Four of these hold a servo motor together, so 80,000 are needed a year. From under its head each passes through 118 mm of aluminium with 4.5 mm holes, then enters an M4 thread in an 8 mm thick aluminium casting, and must not stand out behind it. The head sits in an open notch 8.8 mm wide and 5 mm deep in the motor's mounting face, which must stay flush, and is tightened from that side; each bolt is set to 4 kN, and the motor then warms by 60 K.

Length comes first: 118 mm of grip plus 7 mm of thread engagement makes 125, which ends 1 mm inside the casting. The head is 7 across and 4 high, so it stays 1 mm below the mounting face, and a 3 mm hexagon socket lets a key in from the front.

Heat matters because aluminium grows more than steel: 118 × 11.5e-6 × 60 is 0.08 mm. The shank is 3.55 mm, with a stiffness of about 17 kN/mm, so that adds 1.4 kN. The sum of 5.4 kN is 615 MPa on the thread's 8.8 mm². That is too much for class 8.8, so I harden the boron steel to 10.9.

At 80,000 a year the bolt is cold headed from wire. The shank has the thread's pitch diameter, so the last 14 mm are rolled to M4 without turning. Black zinc protects it in the open notch.

CAD program (CadQuery, mm):

```python
"""Tie bolt."""

import math

import cadquery as cq

HEADS = {("ISO4762", 3): (5.5, 3, 2.5), ("ISO4762", 4): (7, 4, 3), ("ISO7380", 3): (5.7, 1.65, 2), ("ISO7045", 2): (4, 1.6, 0), ("ISO7045", 2.5): (5, 2.1, 0), ("ISO7045", 3): (5.6, 2.4, 0)}  # across, high, key
TIE_SOCKET = 2.2
TIE_LENGTH, TIE_SHANK, TIE_THREAD_L = 125, 3.55, 14  # M4, rolled on a shank of the pitch diameter

across, high, key = HEADS["ISO4762", 4]
run_out = TIE_THREAD_L - TIE_LENGTH
bolt = (
    cq.Workplane("XZ")
    .moveTo(0, -TIE_LENGTH)
    .lineTo(4 / 2, -TIE_LENGTH)
    .lineTo(4 / 2, run_out)
    .lineTo(TIE_SHANK / 2, run_out)
    .lineTo(TIE_SHANK / 2, -0.2)
    .tangentArcPoint((0.2, 0.2))
    .lineTo(across / 2, 0)
    .lineTo(across / 2, high - 0.4)
    .tangentArcPoint((-0.4, 0.4))
    .lineTo(0, high)
    .close()
    .revolve(360, (0, 0), (0, 1))
)
socket = (
    cq.Workplane("XY")
    .workplane(offset=high)
    .polygon(6, key / math.cos(math.pi / 6))
    .extrude(-TIE_SOCKET)
)

result = bolt.cut(socket)
```
